The pinion that turns a robot's forearm sits on the output of a strain wave reducer and drives a gear of 104 teeth, module 1.5, at a centre distance of 123 mm. From the reducer's face, the gear's teeth run from 0 to 14 mm and the housing wall stands at 20 mm; round the pinion there is 50 mm of radius. The reducer offers a 26 mm pilot, 3 mm high, and six M5 threads, 10 mm deep, at 19 mm radius. Torque on the pinion is 22 N m rated and 33.5 N m at peak, in grease, and the mesh is set on assembly, so low runout matters more than tight backlash. Annual quantity: 1,000.

The centre distance fixes 2 × 123 / 1.5 − 104 = 60 teeth. I make them 15 mm wide, 1 mm more than the gear's, to cover its full face.

Rated torque gives 22 / 0.045 = 490 N at the teeth. Flank pressure is about 190 × 2.5 × √(490 / (14 × 90) × 1.58) = 370 MPa, which quenched and tempered 42CrMo4 bears without hardening. So no heat treatment follows the cutting, and nothing warps. The blank is turned, its bore is ground to fit the 26 mm pilot, and the teeth are hobbed on that bore, so they run true to it.

An 8 mm web takes the six screws; an M5 × 16 then has 8 mm in the reducer. Their heads lie in a recess 52 mm across and 7 deep, below the pinion's end face. Each tooth is cut 0.03 mm thin.

CAD program (CadQuery, mm):

```python
"""Roll pinion. Its axis is x, and the reducer's face lies at x = 148."""

import math
import cadquery as cq

LEAD_IN = 0.5
GEAR_ROOT = 1.2  # in the hollow corners of turned gears
CLEAR = {5: 5.5}


def tooth_gap(module, teeth, backlash, steps=2):
    """One flank of the gap that lies at half a pitch, root to tip, as (radius, angle from the tooth's middle)."""
    pitch = module * teeth / 2
    base, root, tip = pitch * math.cos(math.radians(20)), pitch - 1.25 * module, pitch + module

    def involute(r):
        a = math.acos(base / r)
        return math.tan(a) - a

    half = math.pi / (2 * teeth) - backlash / (2 * pitch) + involute(pitch)
    radii = [root + (tip - root) * k / steps for k in range(steps + 1)]
    return [(r, half - involute(r)) for r in radii]


def toothed(module, teeth, start, end, backlash):
    """A spur gear with a tooth on its first axis."""
    flank, step = tooth_gap(module, teeth, backlash), 2 * math.pi / teeth
    outline = cq.Workplane("YZ", origin=(start, 0, 0))
    for k in range(teeth):
        rising, falling = [
            [(r * math.cos(k * step + side * a), r * math.sin(k * step + side * a)) for r, a in flank]
            for side in (-1, 1)
        ]
        outline = outline.lineTo(*rising[0]) if k else outline.moveTo(*rising[0])
        outline = (
            outline.threePointArc(rising[1], rising[2])
            .lineTo(*falling[2])
            .threePointArc(falling[1], falling[0])
        )
    return outline.close().extrude(end - start)


MODULE, TEETH = 1.5, 60
START, END = 148, 163
BACKLASH = 0.03  # each wheel's teeth are so much thinner than half a pitch
PINION_WEB_X = 156

tip = MODULE * (TEETH + 2) / 2
pilot = 26 / 2
recess = 52 / 2
over = 1  # the tip chamfers run on past the teeth

# half section as (x, radius)
blank = (
    cq.Workplane("XY")
    .moveTo(START, pilot + LEAD_IN)
    .lineTo(START + LEAD_IN, pilot)
    .lineTo(PINION_WEB_X - LEAD_IN, pilot)
    .lineTo(PINION_WEB_X, pilot + LEAD_IN)
    .lineTo(PINION_WEB_X, recess - GEAR_ROOT)
    .tangentArcPoint((PINION_WEB_X + GEAR_ROOT, recess), relative=False)
    .lineTo(END - LEAD_IN, recess)
    .lineTo(END, recess + LEAD_IN)
    .lineTo(END, tip - LEAD_IN)
    .lineTo(END - LEAD_IN - over, tip + over)
    .lineTo(START + LEAD_IN + over, tip + over)
    .lineTo(START, tip - LEAD_IN)
    .close()
    .revolve(360, (0, 0, 0), (1, 0, 0))
)

screws = (
    cq.Workplane("YZ", origin=(START, 0, 0))
    .polarArray(19, 0, 360, 6)
    .circle(CLEAR[5] / 2)
    .extrude(PINION_WEB_X - START)
)

result = blank.cut(screws).intersect(toothed(MODULE, TEETH, START, END, BACKLASH))
```
